Core of one half of a pool robot's scrubbing brush. Two per robot, 60,000 a year, and both halves should be the same piece.

Measure along the brush axis from the inner end. The core ends at 127 mm. At 0 it runs on a plastic 608 bearing, 22 across and 7 wide, whose outer ring turns with it. At the other end a pinion drives it by a square tang, 14 long, that tapers from 10.4 across at the core's end to 10.13 at its tip, held by an axial 4 × 25 mm screw whose head lies 2 mm beyond the end.

Two soft sleeves, each 63.5 long and 39 across, wrap round it. Their bore is 34 across with two flats 31 apart. Each closes along one flat with three 3.2 mm holes, 16 apart and centred on its length. Owners change them by hand.

Speed 117 rpm; torque at a stall 1.2 N m. Always wet, with sand and chlorine.

A solid core 34 mm thick would sink and warp in the mould, so this is a ribbed skeleton in polypropylene, which pool water doesn't attack. Two lengthwise ribs, 2.2 and 2.6 mm thick, cross on the axis. Nine discs of 2.4 mm carry the sleeves at the ends, the middle and every fastening point. The flats keep the sleeves from turning.

Six studs, 3.6 mm thick with slightly larger heads, stand on one flat. The sleeves' holes stretch over them, so no tool is needed.

The inner end is a cup bored 0.06 mm under the bearing, for a light press fit. The outer end has a square socket 14 mm deep, with a pilot for the screw behind it. At 1.2 N m the socket's walls see about 2.4 MPa. The mould parts along the axis, through the row of studs, with a slide in each end. If it opened toward the flats, it would catch the studs' heads, which overhang their necks by 0.16 mm all round. So the discs and the 2.6 mm rib taper by 0.55° toward the round sides. The flats fall away at the same angle, which leaves them 0.07 mm lower at their edges than in the middle.

CAD program (build123d, mm):

```python
"""Roller. A ribbed skeleton between the bearing's cup and the pinion's socket."""

import math
from build123d import *

SIDES = (1, -1)
DRAFT, LEAST_DRAFT = 1.0, 0.55
WALL = 2.6
PILOT = 3.2
BOSS = 8.4
FAR = 240  # beyond the robot
SLEEVE_L = 63.5
SLEEVE_D = 39
STUDS = (-16, 0, 16)
STUD_D = 3.6
ROLLER_D, ROLLER_FLATS, ROLLER_L = 34, 31, 127
SQUARE = 10.4
SQUARE_L = 14


def point(axis, u, v, w):
    return Vector(*{"x": (w, u, v), "y": (u, w, v), "z": (u, v, w)}[axis])


def lean(depth, draft=DRAFT):
    """How far a drafted face moves over that depth."""
    return abs(depth) * math.tan(math.radians(draft))


def rect(u0, u1, v0, v1, r=0):
    return [(u0, v0, r), (u1, v0, r), (u1, v1, r), (u0, v1, r)]


def plate(centre, width, height, r=0):
    return rect(centre[0] - width / 2, centre[0] + width / 2, centre[1] - height / 2, centre[1] + height / 2, r)


def legs(corners):
    """Each corner with its radius and the ways to its two neighbours."""
    spots = [Vector(*c[:2]) for c in corners]
    return [(p, c[2] if len(c) > 2 else 0, (spots[k - 1] - p).normalized(), (spots[(k + 1) % len(spots)] - p).normalized()) for k, (p, c) in enumerate(zip(spots, corners))]


def inset(corners, by):
    """The outline moved inward, with its radii."""
    sense = math.copysign(1, sum(a[0] * b[1] - b[0] * a[1] for a, b in zip(corners, [*corners[1:], corners[0]])))
    moved = []
    for p, r, back, on in legs(corners):
        n0, n1 = Vector(back.Y, -back.X) * sense, Vector(-on.Y, on.X) * sense
        q = p + (n0 + n1) * (by / (1 + n0.dot(n1)))
        moved.append((q.X, q.Y, r and max(r - by * math.copysign(1, on.cross(back).Z * sense), 0.2)))
    return moved


def outline(corners, w=0, axis="z"):
    runs = []
    for p, r, back, on in legs(corners):
        half = math.radians(back.get_angle(on)) / 2
        run = [p + back * (r / math.tan(half)), p + (back + on).normalized() * (r / math.sin(half) - r), p + on * (r / math.tan(half))] if r else [p]
        runs.append([point(axis, q.X, q.Y, w) for q in run])
    edges = []
    for run, after in zip(runs, [*runs[1:], runs[0]]):
        if len(run) == 3:
            edges.append(Edge.make_three_point_arc(*run))
        edges.append(Edge.make_line(run[-1], after[0]))
    return Wire(edges)


def prism(corners, w0, w1, draft=DRAFT, axis="z"):
    """The outline extruded from w0 to w1, narrowing by the draft."""
    if not draft:
        return Solid.extrude(Face(outline(corners, w0, axis)), point(axis, 0, 0, w1 - w0))
    return Solid.make_loft([outline(corners, w0, axis), outline(inset(corners, lean(w1 - w0, draft)), w1, axis)], ruled=True)


def through(corners, axis, w0=-FAR, w1=FAR):
    return prism(corners, w0, w1, 0, axis)


def spun(section, centre=(0, 0), axis="z"):
    """The outline (radius, w) revolved about the axis through centre."""
    flat = Plane(point(axis, *centre, 0), x_dir=point(axis, 1, 0, 0), z_dir=point(axis, 1, 0, 0).cross(point(axis, 0, 0, 1)))
    return Solid.revolve(flat * Face(outline(section)), 360, Axis(flat.origin, point(axis, 0, 0, 1)))


def rod(d, centre, w0, w1, draft=DRAFT, axis="z"):
    """A boss or core pin, d across at w0."""
    return spun([(0, w0), (d / 2, w0), (d / 2 - lean(w1 - w0, draft), w1), (0, w1)], centre, axis)


def pilot(centre, w0, w1, d=PILOT, axis="z"):
    """The hole for a thread-forming screw, with its lead-in at w0."""
    way = math.copysign(1, w1 - w0)
    return spun([(0, w0), (d / 2 + 0.55, w0), (d / 2 + 0.08, w0 + way * 0.6), (d / 2 + 0.08 - lean(w1 - w0, LEAST_DRAFT), w1), (0, w1)], centre, axis)


def cut(*tools):
    add(list(tools), mode=Mode.SUBTRACT)


def keep(tool):
    add(tool, mode=Mode.INTERSECT)


def common(shape, *others):
    for other in others:
        shape = Part(shape.intersect(other).solids())
    return shape


def roller_form():
    """Round, with two flats that fall away by the draft from x = 0, where the mould parts."""
    x, high = ROLLER_D / 2 + 1, (ROLLER_FLATS + 0.1) / 2
    low = high - lean(x, LEAST_DRAFT)
    return common(rod(ROLLER_D + 0.1, (0, 0), 0, ROLLER_L, 0), through([(-x, -low), (0, -high), (x, -low), (x, low), (0, high), (-x, low)], "z", 0, ROLLER_L))


def stud_spots():
    return [SLEEVE_L * (k + 0.5) + z for k in (0, 1) for z in STUDS]


socket = ROLLER_L - SQUARE_L
with BuildPart() as roller:
    # the mould opens toward the round sides, so that it parts through the row of studs and frees their heads
    for way in SIDES:
        add([prism(plate((0, z), 60, 2.4), 0, way * 18, LEAST_DRAFT, "x") for z in (1.2, SLEEVE_L, ROLLER_L - 1.2, *stud_spots())])
        add(prism(rect(-WALL / 2, WALL / 2, 1, ROLLER_L - 1), 0, way * 18, LEAST_DRAFT, "x"))
    add(through(plate((0, 0), 2.2, 40), "z", 0, ROLLER_L))
    keep(roller_form())
    stud, neck = STUD_D / 2, SLEEVE_D / 2
    add([spun([(0, 0), (stud + 0.25, 0), (stud, ROLLER_FLATS / 2 - 1), (stud, neck), (stud + 0.16, neck), (stud + 0.15, neck + 0.6), (stud - 0.6, neck + 1.8), (0, neck + 1.8)], (0, z), "y") for z in stud_spots()])
    add([spun([(0, 0), (13.5, 0), (13.5, 10.4), (0, 11.4)]), spun([(0, socket - 19), (BOSS / 2, socket - 18.6), (BOSS / 2, socket - 2.9), (8.5, socket - 2.5), (8.5, ROLLER_L), (0, ROLLER_L)])])
    cut(spun([(0, 0), (11.4, 0), (10.97, 0.5), (10.97, 7), (9.4, 7), (9.3, 8.5), (0, 8.5)]))
    cut(prism(plate((0, 0), SQUARE + 0.15, SQUARE + 0.15, 1), ROLLER_L, socket, LEAST_DRAFT), pilot((0, 0), socket, socket - 16))

result = roller.part
```
